The forearm of a café robot is a hollow casting that starts as a pipe bend, 118 mm across on a centreline radius of 68 mm. Its outer side is cut flat, 110 mm from the bend's centre, and the flat has an oval opening of 90 x 56 mm through which the wires are laid. We need the removable cover that closes this opening and restores the bend's outline. A closed-cell foam gasket, 2 mm thick when free and 1.3 mm when squeezed, lies between the two, and the casting can be tapped anywhere on the flat outside the opening. The cover carries no load, but it must keep out water jets and bear daily wiping. 500 are needed a year.

The cover is the slice of the bend that the flat removed, less the 1.3 mm that the squeezed gasket takes up, so along both sides the skin runs on without a step. It stands 15.7 mm high. I mould it in PC-ABS with a 2.5 mm skin, since the curved shape then needs no machining.

Foam seals only where it stays squeezed. Four M3 screws therefore sit in pairs on the two axes of the oval, 51.5 and 34.5 mm from its centre. Under each, a 5.6 mm collar passes through the gasket and bears on the casting. It stops the squeeze at 1.3 mm, or 35%, as long as the screw does not crush it. The collar is plastic and bears on only 15.6 mm², so the screws get 0.2 N m: some 330 N each, or 21 MPa. A full 1 N m would bring over 100 MPa, about twice what PC-ABS stands. The heads sit in tapered recesses, each on a plastic sealing washer of 3 x 6 x 0.5 mm. The casting is 6 mm thick there and the tapped holes run through it, so without the washers water would follow the threads into the arm.

The two ends of the slice would run out to feather edges at 61 mm. I cut them off at 59 mm, which leaves a blunt edge about 1.2 mm high. With the gasket under it, each end makes a step of 2.5 mm, and the last 4.5 mm of the flat stay bare. There the cover fails to restore the bend's outline. The casting must change for that: its flat may be milled only within 59.5 mm of the oval's centre, so that the bend stays standing beyond it and meets the cover's ends flush, across a 0.5 mm gap.

The model, in CadQuery:

```python
"""Elbow cover."""

import cadquery as cq

CLEAR = {2: 2.2, 2.5: 2.8, 3: 3.4, 4: 4.5, 5: 5.5, 6: 6.6, 8: 9}
GASKET_SET = 1.3
COLLAR_D = 5.6
R = 59  # the pipe's outer radius
CAP_RECESS = 6.4  # screw recesses
CAP_WALL = 2.5  # the cover's skin
BEND_R = 68
HATCH_AT = 110
HATCH_SCREWS = ((51.5, 0), (0, 34.5))  # a pair on each axis keeps the gasket squeezed all round
HATCH_M = 3
HATCH_SEAT = 1
HATCH_GASKET = (59, 40)


def hatch_screws(z=0):
    places = [(side * x, side * y) for side in (1, -1) for x, y in HATCH_SCREWS]
    return cq.Workplane("XY", origin=(0, 0, z)).pushPoints(places)


def cones(z, bottom_r, top_r, height):
    cone = cq.Solid.makeCone(bottom_r, top_r, height)
    return hatch_screws(z).eachpoint(lambda loc: cone.moved(loc), True)


def collars():
    """Stops under a cover, which pass through its gasket and bear on the casting."""
    return hatch_screws().circle(COLLAR_D / 2).extrude(-GASKET_SET)


def elbow_slice(radius):
    """What the hatch cuts off the bend, with its rim on z = 0."""
    above = cq.Workplane("XY").box(
        4 * HATCH_AT, 4 * HATCH_AT, HATCH_AT, centered=(True, True, False)
    )
    bend = cq.Workplane(obj=cq.Solid.makeTorus(BEND_R, radius))
    return (
        bend.rotate((0, 0, 0), (1, 0, 0), 90)
        .translate((0, 0, -HATCH_AT - GASKET_SET))
        .intersect(above)
    )


def elbow_cover_room():
    return elbow_slice(R - CAP_WALL).cut(cones(0, 5, 5.5, 12))


def elbow_cover_outside():
    ends = cq.Workplane("XY").cylinder(R, HATCH_GASKET[0]).rotate((0, 0, 0), (0, 0, 1), 90)
    return (
        elbow_slice(R)
        .intersect(ends)  # blunts the two feather ends
        .cut(cones(HATCH_SEAT, CAP_RECESS / 2, CAP_RECESS / 2 + 0.5, 10))
        .union(collars())
    )


holes = (
    hatch_screws(HATCH_SEAT)
    .circle(CLEAR[HATCH_M] / 2)
    .extrude(-(HATCH_SEAT + GASKET_SET))
)
cover = elbow_cover_outside().cut(elbow_cover_room()).cut(holes)

result = cover
```
